Between a toy drone's pouch battery and the circuit board above it there is a gap of 1.4 mm, and this part must fill it and hold the 3.65 g battery to the board. Measured from the middle of the battery's film-covered top, which is 14.8 mm in x and 18 mm in y, a charge socket starts at x = 7.95 mm; components and solder joints stand up to 0.6 mm down from the board, and the ageing battery may swell 0.8 mm upward. It works in dry air, and 200,000 are needed a year.

The board's underside is uneven and the battery's top will move, so a hard spacer or thin tape is no use. Soft double-sided foam tape sticks to both and lets low components sink in.

It is 1.5 mm thick, so closing the gap squeezes it by 0.1 mm. Over the tallest components a full sheet would keep 0.8 mm of foam, and the swelling battery can use that, less what the crushed foam itself takes up. Soft foam crushes to about a quarter of its thickness, here 0.4 mm, so the battery would get only about 0.4 of the 0.8 mm it needs before it presses hard on the components. A thicker sheet would leave it even less.

The tape is therefore a frame 3 mm wide, and the tallest components stand in its 9 x 11 mm window with no foam over them. There the 1.4 mm gap less 0.6 mm of components leaves the battery its 0.8 mm, with nothing to spare. Under the frame, 0.4 mm of crushed foam and 0.8 mm of swelling leave 0.2 mm for components. The board's designer is asked to keep all taller ones in the window or clear of the battery, since a 0.6 mm one under the frame would still leave only 0.4 mm there. The charge socket's two solder tails, 0.25 mm high, can stay, as they lie over the battery's rounded edge.

At 15 x 17 mm the frame reaches nearly to the edges of the face, which spreads the hold. About 90 mm2 of it meets the flat of the battery's top. In a knock of 100 g the battery pulls with 3.6 N, or 0.04 N/mm2, which is little for foam tape. Set 0.35 mm toward the socket, it ends 0.1 mm short of it. The outer corners have a 3.5 mm radius and the window's 0.8 mm, and the piece is die cut.

CAD program (build123d, mm):

```python
"""Cell tape. The origin is the middle of its lower face, which lies 0.35 mm toward the socket (+x) from the middle of the battery's top."""

from build123d import *

TAPE, TAPE_WEB = (15, 17, 1.5), 3  # a frame: the tallest parts under the board stand in its window
TAPE_R = 3.5
DIE_CUT_R = 0.8


def die_cut(wide, long, thick, corner=DIE_CUT_R, web=None):
    """A pad, or a frame whose web has that width."""
    with BuildPart() as part:
        with BuildSketch():
            RectangleRounded(wide, long, corner)
            if web:
                RectangleRounded(wide - 2 * web, long - 2 * web, DIE_CUT_R, mode=Mode.SUBTRACT)
        extrude(amount=thick)
    return part.part


result = die_cut(*TAPE, TAPE_R, TAPE_WEB)
```
